Each wheel of a small robot hangs on a flat gearmotor, which this part must hold against the underside of a 3 mm plate. Datum: the gearbox's face on the axle, x outward, in mm.

- Gearbox: 12 wide, 10 high, x −9 to 0. Behind it is a can, 12 in diameter with flats 10 apart, to x −24. The solder tags at its end stay reachable.
- The plate ends at x −8, where the wheel's window begins. It has holes for M2 screws at x −15.5, 10 to each side.
- The wheel's hub surrounds the gearbox from x −5.5 outward, with an inner radius of 11.3. Its boss, 6.2 in diameter, starts at x 0.8.
- Wheel load: upward at x 3, 2 N when driving and 12 N when a hand presses on the robot above the wheel. Fitting the wheel pushes the motor inward with up to 55 N; removing it pulls outward.
- 10,000 a year, for indoor use.

The motor has no ears to screw to, so the part is a trough that squeezes it against the plate. It is moulded in ABS, with 1.5 mm walls that fit inside the hub.

The trough is 9.8 mm deep for a 10 mm motor. Its ears therefore stand 0.2 mm off the plate, and the screws clamp the motor, not the plastic. At 12 N the wheel tips the motor about the plate's edge: 12 × 11/7.5 = 18 N on the screws.

Behind the gearbox the pocket narrows to the can's round shape. Two corners of the gearbox rest on that step, about 3.4 mm² each, so 55 N gives 8 MPa. A 1.2 mm lip in front takes the outward pull, with a 7.6 mm notch for the hub's boss.

The trough's floor is 20.3 mm long, from x −19 to 1.3, and leaves the can's last 5 mm and the tags free. Both ends lean 3°, because the mould's halves shut across these openings.

CAD program (FreeCAD, mm):

```python
"""Saddle. x runs outward from the gearbox's face, z away from the plate, here called the deck.

z 0 is the ears' face towards the plate; the axle lies at z 4.8.
"""

import math
import FreeCAD as App
import Part
from FreeCAD import Vector

M2_CLEAR = 2.2
DRAFT = 1
FINE_DRAFT = 0.6
SHUT_DRAFT = 3  # of faces along which the halves of a mould shut on each other
MOTOR_W = 12
MOTOR_H = 10
GEARBOX_L = 9
MOTOR_X = 37.5  # the gearbox's face, from the robot's middle, as is EAR_X
SADDLE_L, SADDLE_WALL, SADDLE_LIP, SADDLE_PLAY, SADDLE_NOTCH = 19, 1.5, 1.2, 0.1, 7.6
SADDLE_NIP = 0.2  # the ears stand this far off the deck, so that the screws squeeze the motor
SADDLE_DEEP = MOTOR_H - SADDLE_NIP
SADDLE_H, SADDLE_R = SADDLE_DEEP + SADDLE_WALL, 1
EAR_X, EAR_Y, EAR_W, EAR_T = 22, 10, 5, 2.5


def slope(height, angle=DRAFT):
    return height * math.tan(math.radians(angle))


def prism_y(points, reach):
    """Extrudes a polygon of (x, z) points from y -reach to y reach."""
    corners = [Vector(x, -reach, z) for x, z in points]
    return Part.Face(Part.makePolygon(corners + corners[:1])).extrude(Vector(0, 2 * reach, 0))


def prism_x(points, reach):
    """Extrudes a polygon of (y, z) points from x -reach to x reach."""
    corners = [Vector(-reach, y, z) for y, z in points]
    return Part.Face(Part.makePolygon(corners + corners[:1])).extrude(Vector(2 * reach, 0, 0))


def saddle_side():
    """Both ends lean, since the mould shuts across their openings."""
    front, lean = SADDLE_PLAY + SADDLE_LIP, slope(SADDLE_H, SHUT_DRAFT)
    return [(-SADDLE_L - lean, 0), (front + lean, 0), (front, SADDLE_H), (-SADDLE_L, SADDLE_H)]


inside, ear_x = MOTOR_W / 2 + SADDLE_PLAY, EAR_X - MOTOR_X
lean, axis = slope(SADDLE_DEEP, FINE_DRAFT), SADDLE_DEEP - MOTOR_H / 2

foot = inside + SADDLE_WALL + lean
top = foot - slope(SADDLE_H, FINE_DRAFT)
saddle = prism_y(saddle_side(), MOTOR_W).common(
    prism_x([(-foot, 0), (foot, 0), (top, SADDLE_H), (-top, SADDLE_H)], 2 * SADDLE_L))
corners = [e for e in saddle.Edges if abs(e.CenterOfMass.z - SADDLE_H / 2) < 1]
saddle = saddle.makeFillet(SADDLE_R, corners)
rim = [e for e in saddle.Edges if e.CenterOfMass.z > SADDLE_H - 0.01]
saddle = saddle.makeFillet(0.6, rim)

ear_r, ear_top = EAR_W / 2, EAR_W / 2 - slope(EAR_T)
ears = prism_y([(ear_x - ear_r, 0), (ear_x + ear_r, 0), (ear_x + ear_top, EAR_T), (ear_x - ear_top, EAR_T)], EAR_Y)
ear_end = Part.makeCone(ear_r, ear_top, EAR_T, Vector(ear_x, EAR_Y, 0), Vector(0, 0, 1), 180)
ears = ears.fuse([ear_end, ear_end.mirror(Vector(0, 0, 0), Vector(0, 1, 0))]).removeSplitter()
saddle = saddle.fuse(ears).removeSplitter()

# pocket for the 10 x 12 gearbox of an N20
back, front = -GEARBOX_L - SADDLE_PLAY, SADDLE_PLAY
pocket = prism_y([(back - lean, 0), (front + lean, 0), (front, SADDLE_DEEP), (back, SADDLE_DEEP)], MOTOR_W).common(
    prism_x([(-inside - lean, 0), (inside + lean, 0), (inside, SADDLE_DEEP), (-inside, SADDLE_DEEP)], SADDLE_L))
saddle = saddle.cut(pocket)

# bed for its can
flat = math.sqrt(inside**2 - (SADDLE_DEEP - axis)**2)
mid = math.atan2(SADDLE_DEEP - axis, flat) / 2
mid_y, mid_z = inside * math.cos(mid), axis + inside * math.sin(mid)
a = Vector(-GEARBOX_L, -inside - lean / 2, 0)
b = Vector(-GEARBOX_L, inside + lean / 2, 0)
c = Vector(-GEARBOX_L, inside, axis)
d = Vector(-GEARBOX_L, flat, SADDLE_DEEP)
e = Vector(-GEARBOX_L, -flat, SADDLE_DEEP)
f = Vector(-GEARBOX_L, -inside, axis)
bed = Part.Wire([
    Part.LineSegment(a, b).toShape(),
    Part.LineSegment(b, c).toShape(),
    Part.Arc(c, Vector(-GEARBOX_L, mid_y, mid_z), d).toShape(),
    Part.LineSegment(d, e).toShape(),
    Part.Arc(e, Vector(-GEARBOX_L, -mid_y, mid_z), f).toShape(),
    Part.LineSegment(f, a).toShape(),
])
saddle = saddle.cut(Part.Face(bed).extrude(Vector(-SADDLE_L, 0, 0)))

# notch for the hub's boss
a = Vector(0, -SADDLE_NOTCH / 2 - 3 * lean, 0)
b = Vector(0, SADDLE_NOTCH / 2 + 3 * lean, 0)
c = Vector(0, SADDLE_NOTCH / 2, axis)
d = Vector(0, -SADDLE_NOTCH / 2, axis)
notch = Part.Wire([
    Part.LineSegment(a, b).toShape(),
    Part.LineSegment(b, c).toShape(),
    Part.Arc(c, Vector(0, 0, axis + SADDLE_NOTCH / 2), d).toShape(),
    Part.LineSegment(d, a).toShape(),
])
saddle = saddle.cut(Part.Face(notch).extrude(Vector(2 * SADDLE_LIP, 0, 0)))

for y in (EAR_Y, -EAR_Y):
    saddle = saddle.cut(Part.makeCylinder(M2_CLEAR / 2, EAR_T, Vector(ear_x, y, 0)))

result = saddle.removeSplitter()
Part.show(result)
```
